An ankle cuff hangs in a loop of strap from a swivel. Take the swivel's bar as datum: it is 5 mm thick, in an eye 28 mm wide. The cuff's centre lies 382 mm below; the cuff is 136 mm wide and 70 mm high, and the strap is sewn to its underside.

A cam buckle sits in one leg of the loop, 150 mm below the bar. It has two 4 mm bars, 40 mm apart, with 26 mm between its side plates.

The carriage above can raise the cuff by 77 mm, and staff must be able to let it down again by at least that much. The strap must never run out of the buckle. The load is 250 N on the whole loop. Forty are sewn a year.

Webbing 25 mm wide fits both eye and buckle. At 1.5 mm thick it carries about 127 N in each leg of the loop, or 3.4 MPa.

The route starts at the buckle's upper bar, where the end is turned back and sewn over 30 mm. From there the strap goes up over the swivel, down the far side, under the cuff and up to the buckle's lower bar.

The free tail is 200 mm long. Letting out tail lengthens both legs of the loop, so the cuff drops by half of it: about 85 mm, once the end fold and the way through the buckle are taken off. That covers the 77 mm. But the buckle climbs as far as the cuff drops. With the buckle 125 mm below the swivel's bar, the end of its sewn lap would lie only 75 mm below, and meet the bar too soon; from there one leg alone would lengthen, and the cuff would tilt. So the buckle sits 150 mm below the bar, which leaves the lap 100 mm. That is enough even if a thumb lets the end fold through the cam, as half of the whole tail is 100 mm.

The last 20 mm of the tail are folded back and sewn. This double thickness is 3 mm, and the cam is drawn 2.8 mm off its bar; a thumb on the cam opens it wider, so with the fold alone the strap could still run out. A bought steel ring for 25 mm webbing, of 3 mm wire and at least 30 mm wide outside, is therefore sewn into the fold once the tail is threaded, and cannot pass between side plates 26 mm apart. The fold has a 3 mm eye for the wire. With the tail at its longest, the ring rests on top of the cuff.

The model, in build123d, is of the webbing alone, without the bought ring:

```python
"""Strap. The origin is the cuff's centre and Y points up, so the swivel's bar lies at y = 382; Z runs across the webbing."""

import math
from build123d import *

SWIVEL_BAR = 5
STRAP_W, STRAP_T, BUCKLE_AT, BUCKLE_PITCH, BUCKLE_BAR = 25, 1.5, 150, 40, 4  # the buckle climbs by up to half the tail, and its lap must stay below the swivel's bar
STRAP_LAP, STRAP_TAIL, STRAP_FOLD = 30, 200, 20  # the sewn end; the free end, which lets the cuff down by 85, and its sewn fold, whose eye takes the 3 mm wire of a ring
CUFF_DROP = 382
CUFF_T = 5
CUFF_TIP = 58
CUFF_TIP_R = 7.5
CUFF_RISE = 54
CUFF_R = 86.5
CUFF_LAP = (70, 112)
CLOSURE_T = 1.5
Z = Vector(0, 0, 1)


def polar(r, degrees):
    return r * math.cos(math.radians(degrees)), r * math.sin(math.radians(degrees))


def tangents(circles):
    """The straights of a path round (x, y, radius) circles, which lie to its left if the radius is positive: (from, to, left)."""
    runs = []
    for (x0, y0, r0), (x1, y1, r1) in zip(circles, circles[1:]):
        heading = math.atan2(y1 - y0, x1 - x0) - math.asin((r1 - r0) / math.hypot(x1 - x0, y1 - y0))
        left = Vector(-math.sin(heading), math.cos(heading))
        runs.append((Vector(x0, y0) - left * r0, Vector(x1, y1) - left * r1, left))
    return runs


def track(runs, side=0):
    """The straights and the arcs between them, so far to their left."""
    return ([Edge.make_line(a + left * side, b + left * side) for a, b, left in runs] +
            [Edge.make_tangent_arc(b + left * side, b - a, c + after * side) for (a, b, left), (c, _, after) in zip(runs, runs[1:])])


def band(circles, t):
    """The section of a strip, t thick, whose middle runs round these circles; the first and last are its ends."""
    runs = tangents(circles)
    ends = [Edge.make_line(p + left * t / 2, p - left * t / 2) for p, left in (runs[0][::2], runs[-1][1:])]
    return Face(Wire.combine(track(runs, t / 2) + track(runs, -t / 2) + ends)[0])


def cuff_path(out):
    """Round the cuff, so far outside its middle: from under the flap, by both folds, to the flap's end."""
    under, over = CUFF_R - CUFF_T - CLOSURE_T + out, CUFF_R + out

    def end(r, angle, run):
        p = Vector(0, -CUFF_RISE) + Vector(polar(r, angle)) + Vector(polar(run, angle + 90))
        return p.X, p.Y, 0
    return [end(under, CUFF_LAP[0], -6), (0, -CUFF_RISE, under), (-CUFF_TIP, 0, CUFF_TIP_R + out), (0, CUFF_RISE, over), (CUFF_TIP, 0, CUFF_TIP_R + out),
            (0, -CUFF_RISE, over), end(over, CUFF_LAP[1], 6)]


STRAP_LOOP = [(0, CUFF_DROP, (SWIVEL_BAR + STRAP_T) / 2), *cuff_path((CUFF_T + STRAP_T) / 2)[2:5]]


def buckle_plane():
    """Between the buckle's bars, in the strap's coordinates; x points up the strap's leg."""
    (low, high, left), = tangents([STRAP_LOOP[-1], STRAP_LOOP[0]])
    up = (high - low).normalized()
    return Plane(high - up * BUCKLE_AT + left * (BUCKLE_BAR + STRAP_T) / 2, x_dir=up, z_dir=Z)


r, buckle = (BUCKLE_BAR + STRAP_T) / 2, buckle_plane()
at = lambda x, y, radius: (*tuple(buckle.from_local_coords((x, y, 0)))[:2], radius)
bar, lap, loose, fold = BUCKLE_PITCH / 2, STRAP_T + 0.1, STRAP_T + 0.8, 1.5 * STRAP_T
sewn_end = [at(bar + STRAP_LAP, lap - r, 0), at(bar, 0, r)]
free_end = [at(-bar, 0, r), at(-bar - STRAP_TAIL, loose - r + fold, -fold), at(STRAP_FOLD - bar - STRAP_TAIL, 2 * loose + 0.3 - r, 0)]
with BuildPart() as strap:
    extrude(band([*sewn_end, *STRAP_LOOP, *free_end], STRAP_T), STRAP_W / 2, both=True)

result = strap.part
```
